A toy robot's left leg, with thigh and shin rigid at the knee, is split down its middle plane. This is the half that faces outward. Datum: x forward, y height above the floor, z out from the split.

- Ankle at (2, 58): a pivot of the foot, about Ø8.5, passes the leg's side. A Ø3 pin 12 mm ahead of it swings 10° either way.
- Inside the foot there is room to z = 25.
- Hip at (0, 164): an M5 nut, 8 mm across flats, must be reached from outside with a socket.
- A Ø3 link pin ends at the split at (12, 164), swings 10° either way about the hip, and must not creep out.
- A thigh cover has a Ø2.9 peg at (1, 138).
- The other half's thread-forming screws, Ø2.6 and reaching 6 mm past the split, arrive at (0, 111), (25, 77), (3, 173) and (−7, 46).
- Two Ø1 wires leave at the bottom.
- The leg bears up to 60 N.

It is seen from all sides; 100,000 a year.

Thigh, knee and shin form one ABS shell with 2 mm walls, since the knee does not bend. It is drawn straight outward, with draft on its skins. A lip 0.75 mm thick and 1.2 mm high steps into the other half, so the seam stays aligned and shows no gap.

Four pilot bosses take the screws from the inner side, which leaves this face free of screw heads. The knee has a raised disc with a ring groove.

The shin is 24.5 mm deep at the ankle and clears the foot's room. The foot's pivot turns in a bore of Ø8.65 at its narrow end. Half the load on the 2 mm wall presses with 30 / (8.5 × 2) = 1.8 MPa. A curved slot, 3.9 mm wide, lets the Ø3 pin swing.

At the hip a Ø13 hole admits the socket, and a post ends at the split to keep the link pin in. It is Ø4 there, so it still overlaps the pin when that has swung 12 × sin 10° = 2.1 mm aside. Solid, the post would be about Ø4.2 where it meets the 2 mm wall, and would leave a sink mark on the face beside the cover. So it has a core hole, Ø2.15 at the split like the screws' pilots, to about 1.6 mm under the face. At the wall this leaves a ring of (4.2 − 1.95) / 2 = 1.1 mm, too thin to mark the face; the Ø3 pin cannot enter the hole. The cover's peg has a Ø3.1 hole.

The model, in CadQuery:

```python
"""Left leg outer. It is built outward along +z and mirrored at the end: in the result its outside faces -z."""

import math
import cadquery as cq

WALL = 2
RIB = 1.6
DRAFT = 1.5  # skins
SLIGHT = 0.6  # draft of ribs, bosses and bores
LAND, LIP, LIP_HIGH = 1, 0.75, 1.2  # stepped seam
CEILING = 45  # above every half shell
BOSS_D, PILOT_D = 5.5, 2.15
WELL_D, WELL_BOSS_D = 5.4, 8
HIP_Z = 164
STRIDE = 10
CRANK = 12
LINK_PIN_D = 3
THIGH_OUTER = ((111, -17, 24, 20, .8), (125, -18, 24, 21, .8), (150, -18, 21, 16, .8), (168, -17, 18, 12, .8), (177, -12, 13, 9.5, .8), (181, -5, 6, 7, .8))
THIGH_RIB, THIGH_RIB_HALF = ((10, 120), (25.8, 120), (22.3, 151), (19.5, 154), (10, 154)), 7
SHIN = ((38, -10, 22, 22, .85), (41, -17, 32, 24, .85), (48, -23, 38, 24.5, .85), (58, -25, 40, 24.5, .85), (70, -23, 37, 24.5, .85),
        (84, -19, 32, 23.5, .8), (100, -15, 26, 19.5, .75), (118, -13, 20, 15.5, .75))
SHIELD = ((85, 33.5, 1.5, 29, 3), (89, 36.5, 5, 27, 9), (97, 38.5, 6, 25, 14), (111, 38.5, 6, 23, 16), (122, 32, 8, 22, 10))  # height, front, its half width, flank, its half width
SHIN_STRIP = ((-7, 106), (10, 106), (4.5, 79), (-9, 79))  # from the knee down behind the foot's cheek
KNEE = (0, 111)
KNEE_OUT = 26.5
ANKLE = (2, 58)
BOSS_BASE_D = 23
BOSS_TOP_D = 16
LEG_SCREWS = (KNEE, (25, 77), (3, 173), (-7, 46))


def sin(angle):
    return math.sin(math.radians(angle))


def cos(angle):
    return math.cos(math.radians(angle))


def tan(angle):
    return math.tan(math.radians(angle))


def polar(radius, angle):
    return radius * cos(angle), radius * sin(angle)


def fair(rows, count):
    """Rows at even steps, on curves that pass through the given ones and never overshoot them."""
    steps = [math.hypot(b[0] - a[0], max(abs(b[1] - a[1]), abs(b[2] - a[2]))) for a, b in zip(rows, rows[1:])]
    rates = [[(v - u) / h for u, v in zip(a, b)] for a, b, h in zip(rows, rows[1:], steps)]
    slopes = [rates[0], *([2 * p * q / (p + q) if p * q > 0 else 0 for p, q in zip(a, b)] for a, b in zip(rates, rates[1:])), rates[-1]]
    run, out = [sum(steps[:k]) for k in range(len(steps) + 1)], []
    for s in (run[-1] * i / (count - 1) for i in range(count)):
        k = min(sum(start <= s for start in run), len(steps)) - 1
        t, h = (s - run[k]) / steps[k], steps[k]
        out.append([(1 + 2 * t) * (1 - t) ** 2 * a + t * (1 - t) ** 2 * h * p + t * t * (3 - 2 * t) * b + t * t * (t - 1) * h * q
                    for a, b, p, q in zip(rows[k], rows[k + 1], slopes[k], slopes[k + 1])])
    return out


def inset(rows, wall):
    """The rows of the room that a wall leaves."""
    fine, out = fair(rows, 400), []
    first, last = rows[0][0] + wall, rows[-1][0] - wall
    for y in (first + (last - first) * (1 - cos(i * 6)) / 2 for i in range(31)):
        near = [(row, math.sqrt(wall**2 - (row[0] - y) ** 2)) for row in fine if abs(row[0] - y) < wall]
        sizes = max(r[1] + w for r, w in near), min(r[2] - w for r, w in near), min(r[3] - w for r, w in near)
        out.append([y, *sizes, *max(near, key=lambda pair: pair[1])[0][4:]])
    return out


def arch(x0, x1, high, full):
    """Half a section in the XY plane: from x0 over the crown to x1, leaning in by the draft."""
    mid, sides, ways = (x0 + x1) / 2, [], []
    for foot in (x0, x1):
        poles = [cq.Vector(foot, 0), cq.Vector(foot + math.copysign(full * high * tan(DRAFT), mid - foot), full * high),
                 cq.Vector(mid + (foot - mid) * full, high), cq.Vector(mid, high)]
        sides.append([sum((p * (math.comb(3, i) * t**i * (1 - t) ** (3 - i)) for i, p in enumerate(poles)), cq.Vector()) for t in (0, 0.25, 0.5, 0.75, 1)])
        ways.append((poles[1] - poles[0]) * 0.75)
    return cq.Edge.makeSpline(sides[0] + sides[1][-2::-1], tangents=[ways[0], ways[1] * -1], parameters=list(range(9)), scale=False)


def skin(rows, wall=0):
    """Half a smooth body along y, above z = 0; with a wall, the room inside it. Its two ends lean in for draft."""
    rows, sections = fair(inset(rows, wall) if wall else rows, min(3 * len(rows), 20)), []
    for y, *sizes in rows:
        lean = 0.8 * (rows[0][0] + rows[-1][0] - 2 * y) / (rows[-1][0] - rows[0][0])
        curve = arch(*sizes).moved(cq.Location(cq.Vector(0, y, 0), cq.Vector(1, 0, 0), 90 - lean))
        sections.append(cq.Wire.assembleEdges([curve, cq.Edge.makeLine(curve.endPoint(), curve.startPoint())]))
    return cq.Solid.makeLoft(sections)


def post(at, d, z0, z1=CEILING, draft=SLIGHT):
    """A round boss or hole, d across at z0: it widens toward z1 by the draft, or narrows if that is negative."""
    return cq.Solid.makeCone(d / 2, d / 2 + (z1 - z0) * tan(draft), z1 - z0, cq.Vector(*at, z0))


def raised(body, corners, lift):
    """The patch of a body within an outline, lifted."""
    patch = cq.Workplane("XY").polyline(corners).close().extrude(CEILING, taper=SLIGHT)
    return patch.intersect(cq.Workplane(obj=body).translate((0, 0, lift)))


def inside(rim, step):
    """A closed wire of lines and splines, a step inside another."""
    loops = cq.Wire.combine([edge for wire in rim.offset2D(-step) for edge in wire.Edges()])
    edges = [edge for edge in max(loops, key=lambda wire: wire.Length()).Edges() if edge.Length() > 0.05]
    runs = []
    for edge, following in zip(edges, edges[1:] + edges[:1]):
        count = 1 if edge.geomType() == "LINE" else 3 + int(edge.Length())
        points = edge.positions([k / count for k in range(count + 1)])
        first, last = (min((points[k] - end).Length for end in following.positions([0, 1])) for k in (0, -1))
        runs.append(points[:-1] if last < first else points[:0:-1])
    return cq.Wire.assembleEdges([cq.Edge.makeSpline([*run, after[0]]) if len(run) > 1 else cq.Edge.makeLine(run[0], after[0])
                                  for run, after in zip(runs, runs[1:] + runs[:1])])


def seam(body):
    """The lip that this half carries round its rim."""
    rim = max(body.faces("<Z").vals(), key=lambda face: face.Area()).outerWire()
    outer, inner = LAND + 0.05, LAND + 0.05 + LIP
    return cq.Solid.extrudeLinear(inside(rim, outer), [inside(rim, inner)], cq.Vector(0, 0, -LIP_HIGH))


def height(body, x, y):
    line = cq.Edge.makeLine(cq.Vector(x, y, -1), cq.Vector(x, y, CEILING))
    return max(point.Z for point in line.intersect(body.val()).Vertices())


def pilot(at, body, z0=0):
    """A pilot hole from z0 up to a wall's thickness under the body's skin."""
    skin_z = min(height(body, at[0] + x, at[1] + y) for x, y in ((1, 0), (-1, 0), (0, 1), (0, -1)))
    return post(at, PILOT_D, z0, min(skin_z - RIB, z0 + 20), -SLIGHT)


HIP = (0, HIP_Z)
LINK_TOP = (CRANK, HIP_Z)
ANKLE_BORE = WELL_BOSS_D + 0.65


def shield(wall=0):
    rows = [(y, front - wall, max(flat - wall / 2, 0.6), flank - wall / 2, wide - wall) for y, front, flat, flank, wide in SHIELD[bool(wall):]]
    rows[-1] = (rows[-1][0] - wall, *rows[-1][1:])
    sections = []
    for k, (y, front, flat, flank, wide) in enumerate(rows):
        lean = tan(DRAFT) * ((k == 0) - (k == len(rows) - 1))
        corners = (12, 0), (front, 0), (front - flat * tan(2 * DRAFT), flat), (flank, wide), (12.5, wide)
        sections.append(cq.Wire.makePolygon([cq.Vector(x, y + lean * z, z) for x, z in corners], close=True))
    return cq.Solid.makeLoft(sections, True)


def joint_disc(at, out, wall=0):
    """The boss on a knee or an ankle: a cone that ends at a height, with a ring groove in its face."""
    big, small = BOSS_BASE_D / 2 - wall, BOSS_TOP_D / 2 - wall / 2
    face = [] if wall else [(small - 1.3, out), (small - 1.6, out - 0.7), (small - 3, out - 0.7), (small - 3.3, out)]
    profile = [(0, 0), (big + out * tan(DRAFT) - 0.3, 0), (big - 0.3, out - 4.5 - wall / 2),
               (small, out - wall), *face, (0, out - wall)]
    return cq.Workplane("XZ", origin=(*at, 0)).polyline(profile).close().revolve(360, (0, 0, 0), (0, 1, 0))


def leg(wall=0):
    return (
        cq.Workplane(obj=skin(THIGH_OUTER, wall))
        .union(skin(SHIN, wall))
        .union(shield(wall))
        .union(joint_disc(KNEE, KNEE_OUT, wall))
    )


def arc_slot(centre, wide, z, high, reach=STRIDE):
    """The slot that an end of the link needs while the leg strides."""
    outer, inner = CRANK + wide / 2, CRANK - wide / 2
    caps = [tuple(a + b for a, b in zip(polar(CRANK, angle), polar(wide / 2, way)))
            for angle, way in ((reach, reach + 90), (-reach, -reach - 90))]
    return (
        cq.Workplane("XY", origin=(*centre, z))
        .moveTo(*polar(outer, -reach))
        .threePointArc((outer, 0), polar(outer, reach))
        .threePointArc(caps[0], polar(inner, reach))
        .threePointArc((inner, 0), polar(inner, -reach))
        .threePointArc(caps[1], polar(outer, -reach))
        .close()
        .extrude(high)
    )


side = SHIN[3][3]
body = leg()

room = leg(WALL)
for at in LEG_SCREWS:
    room = room.cut(post(at, BOSS_D, 0))
room = room.cut(post(LINK_TOP, 4, 0))

half = (
    body
    .union(cq.Workplane("XY").polyline(THIGH_RIB).close().extrude(THIGH_RIB_HALF, taper=4 * DRAFT))
    .union(raised(skin(SHIN), SHIN_STRIP, 0.6))
    .cut(room)
    .union(seam(body))
    .cut(post(ANKLE, ANKLE_BORE, side - 4, side + 1))
    .cut(cq.Workplane("XZ", origin=(2, 35, 0)).circle(3).extrude(-8))
    .cut(arc_slot(ANKLE, LINK_PIN_D + 0.9, side - 3, 4))
)
for at in LEG_SCREWS:
    half = half.cut(pilot(at, body))
half = (
    half
    .cut(post(HIP, 13, 5))  # the hip nut is reached under the thigh insert
    .cut(post(KNEE, WELL_D, KNEE_OUT - 0.9))
    .cut(post((1, 138), 3.1, 10))
    .cut(pilot(LINK_TOP, body))  # cores the link pin's stop, which would leave a sink mark if solid
)

result = half.mirror("XY")
```
